The spray lance of a cleaning drone needs a support under the nose arm, a level carbon tube of 40 mm diameter that shouldn't be drilled here. The lance runs 197 mm below the tube's axis, rises 3° toward the front and wears a rubber sleeve 17 mm across and 40 mm long at this place. When the arm folds, it swings away sideways and must leave the lance behind; in flight the lance has to stay put until someone releases it by hand. A knock at the nozzle puts about 76 N sideways on the support. Propeller blades sweep 85 mm above the tube's axis. Outdoors, wet, 300 a year.

The lance has to leave sideways, so the lower end is a fork open to that side. An index plunger closes it: its pin rises 12 mm, 2.75 mm past the lance's axis, and is drawn down by hand.

The slot is 18.5 mm high. Over the hanger's 22 mm thickness the lance climbs 1.2 mm, so the 17 mm sleeve needs 18.2 mm to pass without binding.

At the top, a slit ring with one M5 screw grips the tube, which needs no hole. Its ears end 36 mm up, well below the blades. The side load twists the ring with 76 × 0.197 = 15 N·m, held by friction alone, and that grip has to be tested.

Nearly every feature lies in one outline, so I mill it from 6061 plate and anodise it. The shank is 20 mm wide, with a 12 mm slot along its middle to save weight.

The part in build123d (millimetres):

```python
"""Hanger."""

import math
from build123d import *

def tan(angle):
    return math.tan(math.radians(angle))


ARM_Z = 595  # arm axes above the skids
CLEAR = {3: 3.4, 4: 4.5, 5: 5.5, 6: 6.6, 8: 9}
TUBE_D = 40
PLUNGER_D = 10
PLUNGER_THREAD = 17
LANCE_Z = 352
LANCE_PITCH = 3
HANGER_X, HANGER_T, HANGER_RING, HANGER_SHANK, HANGER_EAR, HANGER_SLIT = -885, 22, 23.5, (-15, 5), (8, 36), 2
HANGER_DROP = ARM_Z - (LANCE_Z - HANGER_X * tan(LANCE_PITCH))
FORK_SLOT, FORK_JAW, FORK_TIP, FORK_PIN_Y, HANGER_FILLET = 18.5, 7, 20, 11.2, 6  # the plunger's pin reaches past the lance's axis
HANGER_SCREW_Z = 30
UP = (Align.CENTER, Align.CENTER, Align.MIN)


def outline(points, plane=Plane.XY):
    """A polygon of (x, y) or (x, y, corner radius)."""
    clockwise = sum(a[0] * b[1] - b[0] * a[1] for a, b in zip(points, [*points[1:], points[0]])) < 0
    with BuildSketch(plane) as sketch:
        Polygon(*[p[:2] for p in (points[::-1] if clockwise else points)], align=None)
        for x, y, radius in (p for p in points if len(p) > 2):
            fillet(sketch.vertices().sort_by_distance((x, y, 0))[0], radius)
    return sketch.sketch


def hole(d, at, along, depth):
    with Locations(Plane(at, z_dir=along)):
        Cylinder(d / 2, depth, align=UP, mode=Mode.SUBTRACT)


def holes(d, places, z, depth):
    for x, y in places:
        hole(d, (x, y, z), (0, 0, 1), depth)


FORK_TOP, FORK_FOOT = FORK_SLOT / 2 + FORK_JAW - HANGER_DROP, -FORK_SLOT / 2 - PLUNGER_THREAD - HANGER_DROP


def hanger_plan():
    """Seen along the arm: a slit ring, a shank, and a fork that lets go of the lance when the arm folds."""
    (left, right), (ear, top), low = HANGER_SHANK, HANGER_EAR, FORK_FOOT
    with BuildSketch() as plan:
        add(outline([(left, 0), (left, low, 2 * HANGER_FILLET), (FORK_TIP, low, 2), (FORK_TIP, FORK_TOP, 2), (right, FORK_TOP, HANGER_FILLET), (right, 0)]))
        add(outline([(-ear, 0), (ear, 0), (ear, top, 2), (-ear, top, 2)]))
        Circle(HANGER_RING)
        fillet([v for v in plan.vertices() if abs(math.hypot(v.X, v.Y) - HANGER_RING) < 0.01 and abs(v.Y) > 1], HANGER_FILLET)
        with Locations((FORK_TIP, -HANGER_DROP)):
            SlotCenterToCenter(2 * FORK_TIP, FORK_SLOT, mode=Mode.SUBTRACT)
    return plan.sketch


HANGER_POCKET = (sum(HANGER_SHANK) / 2, -HANGER_DROP / 2 - 8, HANGER_DROP - 80, 12)  # middle, length, width


def hanger_window():
    with BuildSketch() as window:
        with Locations(HANGER_POCKET[:2]):
            SlotOverall(*HANGER_POCKET[2:], rotation=90)
    return window.sketch


with BuildPart() as hanger:
    extrude(hanger_plan(), HANGER_T)
    holes(TUBE_D, [(0, 0)], 0, HANGER_T)
    with BuildSketch():
        with Locations((0, HANGER_SCREW_Z)):
            Rectangle(HANGER_SLIT, 2 * HANGER_RING)
    extrude(amount=HANGER_T, mode=Mode.SUBTRACT)
    extrude(hanger_window(), HANGER_T, mode=Mode.SUBTRACT)
    hole(5, (0, HANGER_SCREW_Z, HANGER_T / 2), (-1, 0, 0), HANGER_RING)
    hole(CLEAR[5], (0, HANGER_SCREW_Z, HANGER_T / 2), (1, 0, 0), HANGER_RING)
    hole(PLUNGER_D, (FORK_PIN_Y, FORK_FOOT, HANGER_T / 2), (0, 1, 0), PLUNGER_THREAD + FORK_SLOT / 2)

result = hanger.part
```
